- The roller under one of a pool robot's two scrubbing brushes. 40,000 a year.
- Distances are from the robot's middle plane, along the axis.
- Shaft: 7.94 mm, with two flats 6 mm apart up to 52 mm and round beyond.
- A flanged bush for the shaft, 10 mm outside and 6.5 mm long under a 1 mm flange, goes in the outer end.
- Neighbours' faces: the inner bearing at 6 mm, the side wall at 130.3 mm.
- The brush is a soft slit mat from 8 to 128 mm, with a bore of 57.6 mm before it is stretched on. Its two ends together form a wedge, 10 mm wide at radius 24 and 7 mm at radius 29.7. The owner changes it with the roller in place.
- 165 rpm, 0.3 N m, under water.

The shaft can only drive where it has flats, so the hub grips it over the last 7.5 mm before 52 mm, with a web at that place. Gripped there alone, the outer end would rock, so a tube runs on to 128.9 mm and holds the bush.

The rim is 60 mm across, which stretches the mat on tightly. A dovetail groove runs along its whole length: 10 mm wide at the floor and 7 mm at the mouth, and a little wider towards the ends. The mat's two ends hook in there, and no clip or tool is needed.

Glass-filled polypropylene is stiff enough for thin walls and ignores water. The rim is 120 mm long, and draft in one direction would taper the rim visibly. It is therefore drafted both ways from the web. Four 10 mm holes in the web let the roller flood and drain.

The part in build123d (millimetres):

```python
"""Brush core. z is the distance from the robot's middle. The hub grips the shaft's flats; a bush in the outer end keeps the core from rocking."""

import math
from build123d import *

DRAFT = 0.7
SIDES = (1, -1)
SHAFT_D = 8
SHAFT_BORE = 7.85
SHAFT_FLAT, SEAT_L = 2.5, 7.5  # only a default, which CORE_FLAT replaces for this shaft; the length on which a hub grips
BUSH_D, BUSH_L = 10, 7.5
BRUSH_Y = (8, 128)
CORE_R = 30
CORE_FLAT = 3  # two flats, from the axis
CORE_CHANNEL = [(23.5, 5, 0.8), (CORE_R - 0.8, 3.5), (CORE_R + 4, 3.5)]  # a dovetail for the ends of the brush
CORE_HUB, CORE_END = (BRUSH_Y[0] - 1.7, 52), 128.9


def slope(angle):
    return math.tan(math.radians(angle))


def facing(point, way):
    """The plane at point that looks along way."""
    return Plane(point, z_dir=way)


DOWN = (0, 0, -1)
SIDE = Plane.XZ  # side profiles: x, z; its own z runs to -Y


def both(half):
    """A symmetric outline from its half."""
    return half + [(c[0], -c[1], *c[2:]) for c in reversed(half) if c[1]]


def outline(corners, inset=0.0, plane=Plane.XY):
    """The sketch through corners (x, y, radius), drawn in by inset."""
    if sum(a[0] * b[1] - a[1] * b[0] for a, b in zip(corners, corners[1:] + corners[:1])) < 0:
        corners = corners[::-1]
    points, bends = [Vector(*c[:2]) for c in corners], []
    for k, p in enumerate(points):
        a, b = (p - points[k - 1]).normalized(), (points[(k + 1) % len(points)] - p).normalized()
        turn = math.atan2(a.cross(b).Z, a.dot(b))
        inward = Vector(0, 0, 1).cross(a + b).normalized()
        p, r = p + inward * (inset / math.cos(turn / 2)), corners[k][2] if len(corners[k]) > 2 else 0
        r = max(r - math.copysign(1, turn) * inset, 0.3) if r else 0
        reach = r * math.tan(abs(turn) / 2)
        bends.append([p - a * reach, p + inward * math.copysign(r / math.cos(turn / 2) - r, turn), p + b * reach] if r else [p])
    edges = []
    for bend, following in zip(bends, bends[1:] + bends[:1]):
        if len(bend) > 1:
            edges.append(Edge.make_three_point_arc(*bend))
        edges.append(Edge.make_line(bend[-1], following[0]))
    return plane.location * Face(Wire(edges))


def ruled(*sketches):
    """A loft with straight flanks; those that are flat become true planes."""
    faces = Solid.make_loft([s.outer_wire() for s in sketches], ruled=True).faces()
    return Solid(Shell([Face(f.outer_wire()) if f.geom_type == GeomType.BSPLINE and f.is_planar else f for f in faces]))


def prism(corners, z0, z1, inset=0.0, draft=DRAFT, plane=Plane.XY):
    """A drafted extrusion, narrowing from z0 to z1."""
    if not draft:
        return Solid.extrude(outline(corners, inset, plane.offset(z0)), plane.z_dir * (z1 - z0))
    return ruled(outline(corners, inset, plane.offset(z0)), outline(corners, inset + abs(z1 - z0) * slope(draft), plane.offset(z1)))


def across(corners, half, inset=0.0):
    """A side profile, extruded to both sides."""
    return prism(corners, -half, half, inset, 0, SIDE)


def bore(mouth, way, depth, d):
    return Solid.make_cylinder(d / 2, depth, facing(mouth, way))


def cut(*tools):
    add(list(tools), mode=Mode.SUBTRACT)


def common(first, *others):
    for other in others:
        first = Compound((first & other).solids())
    return first


def turned(profile, plane=Plane.XY):
    """A profile (r, z, radius), revolved about the plane's normal."""
    return plane.location * Solid.revolve(outline(profile, 0, Plane.XZ), 360, Axis.Z)


def flat_bore(stations, d=SHAFT_BORE, flat=SHAFT_FLAT - 0.04):
    """The room for a shaft with two flats; at each station (z, relief) it is so much wider all round."""
    round_part = turned([(0, stations[0][0]), *((d / 2 + relief, z) for z, relief in stations), (0, stations[-1][0])])
    return round_part.cut(*[across([*((s * (flat + relief), z) for z, relief in stations), (s * d, stations[-1][0]), (s * d, stations[0][0])], d) for s in SIDES])


def drafted_seat(z0, s0, s1, z1):
    """Stations of a bore that grips from s0 to s1, and widens to its mouths."""
    return [(z0, (s0 - z0) * slope(DRAFT))] * (z0 < s0) + [(s0, 0), (s1, 0)] + [(z1, (z1 - s1) * slope(DRAFT))] * (z1 > s1)


(y0, y1), (h0, h1), r = BRUSH_Y, CORE_HUB, CORE_R
with BuildPart() as core:
    add(turned([(0, h0), (6.6, h0), (7, h1 - 3), (r - 2.6, h1 - 3), (r - 2.2, y0), (r - 0.45, y0), (r, h1), (r - 0.75, y1), (r - 2.2, y1), (r - 3, h1), (7.7, h1), (7, CORE_END), (0, CORE_END)]))
    both_ways = lambda corners, inset, lean: ruled(*(outline(corners, inset + lean * abs(z - h1) * slope(0.55), Plane.XY.offset(z)) for z in (y0, h1, y1)))
    add(common(both_ways(both([(20.6, 7.9, 3), (r + 2, 6.6)]), 0, 1), turned([(0, y0), (r - 1.2, y0), (r - 1.2, y1), (0, y1)])))
    cut(both_ways(both(CORE_CHANNEL), 0, -1))
    cut(flat_bore(drafted_seat(h0, h1 - SEAT_L, h1, h1), flat=CORE_FLAT - 0.04), Solid.make_cone(SHAFT_D / 2 + 0.05, SHAFT_D / 2 + 0.8, CORE_END - h1, Plane.XY.offset(h1)), bore((0, 0, CORE_END), DOWN, BUSH_L - 0.7, BUSH_D))
    with BuildSketch(Plane.XY.offset(h1 - 4)):
        with PolarLocations(17, 4, 45):
            Circle(5)
    extrude(amount=5, mode=Mode.SUBTRACT)  # the core floods and drains

result = core.part
```
